- Job: press the toothed side of a belt's end against a clamp block, so that the belt cannot slip. The belt lifts a vertical axis.
- Datum: the middle of the clamp, in the plane of the belt's land between its teeth.
- Belt: HTD 5M, 15 mm wide, pulling up to 200 N, its set tension included.
- Block: flat lands at the datum plane on both sides of the belt; M3 threads at ±7.5 mm along the belt and ±9.7 mm across. A step limits the plate at 16 mm from the middle, on one side.
- Room: a channel 26 mm wide and 7.4 mm deep from the datum plane, button screw heads (1.7 mm) included.
- The same machine has six wider clamps for a 25 mm belt of the same tooth form.
- 1,000 pieces a year.

Teeth are slow to mill but free in an extrusion. The wider clamps need the same rack, so one 6063 section serves both: this plate is a 25 mm slice of it, drilled with four 3.4 mm holes.

Six grooves share the pull, 200/6 = 33 N a tooth, in a length of 31 mm that stays inside the block's step. The grooves are 2.15 mm deep with 1.55 mm radius, a little larger than the belt's teeth, so the plate closes metal to metal on the block's lands. The squeeze on the belt then depends on the parts, not on the fitter's arm.

At 5 mm thick, 2.85 mm remains under the grooves, and the screw heads still clear the channel's floor by 0.7 mm. The holes pass 0.5 mm beside the belt.

CAD program (CadQuery, mm):

```python
"""Z clamp plate."""

import cadquery as cq

CLEAR = {3: 3.4, 4: 4.5, 5: 5.5, 6: 6.6}  # ISO 273 medium
BELT_PITCH = 5
GROOVE = [(1.65, 0, 0.5), (1.4, 2.15, 1.55)]  # half width, depth and radius at tip and root

CLAMP_TEETH = 6
CLAMP_L = 31
CLAMP_T = 5
CLAMP_SCREW = (7.5, 14.6)
Z_CLAMP_W = 25
Z_CLAMP_SCREW = (CLAMP_SCREW[0], 9.7)


def groove():
    """Corners of one tooth gap: along the belt, deep."""
    half = [(w, deep) for w, deep, r in GROOVE]
    return [(-w, deep) for w, deep in half] + half[::-1]


def groove_edges(deep):
    """Selects the edges of the tooth gaps at one depth, without the ends of the plate."""
    x, y = CLAMP_L / 2 - 0.5, Z_CLAMP_W / 2
    return cq.selectors.BoxSelector((-x, -y, -deep - 0.05), (x, y, -deep + 0.05))


def clamp_plate(width):
    """One HTD 5M rack section gives the plates of all four belts. Seen along y; z = 0 is the belt's land."""
    gaps = [((k - (CLAMP_TEETH - 1) / 2) * BELT_PITCH + w, -deep) for k in range(CLAMP_TEETH) for w, deep in groove()]
    (_, tip, tip_r), (_, root, root_r) = GROOVE
    return (
        cq.Workplane("XZ")
        .polyline([(-CLAMP_L / 2, 0), *gaps, (CLAMP_L / 2, 0), (CLAMP_L / 2, -CLAMP_T), (-CLAMP_L / 2, -CLAMP_T)])
        .close()
        .extrude(width / 2, both=True)
        .edges("|Y").edges(groove_edges(root)).fillet(root_r)
        .edges("|Y").edges(groove_edges(tip)).fillet(tip_r)
        .edges("|Y").edges("<Z").fillet(0.5)
    )


width = Z_CLAMP_W
screw = Z_CLAMP_SCREW

result = (
    clamp_plate(width)
    .copyWorkplane(cq.Workplane("XY"))
    .rarray(2 * screw[0], 2 * screw[1], 2, 2)
    .hole(CLEAR[3])
)
```
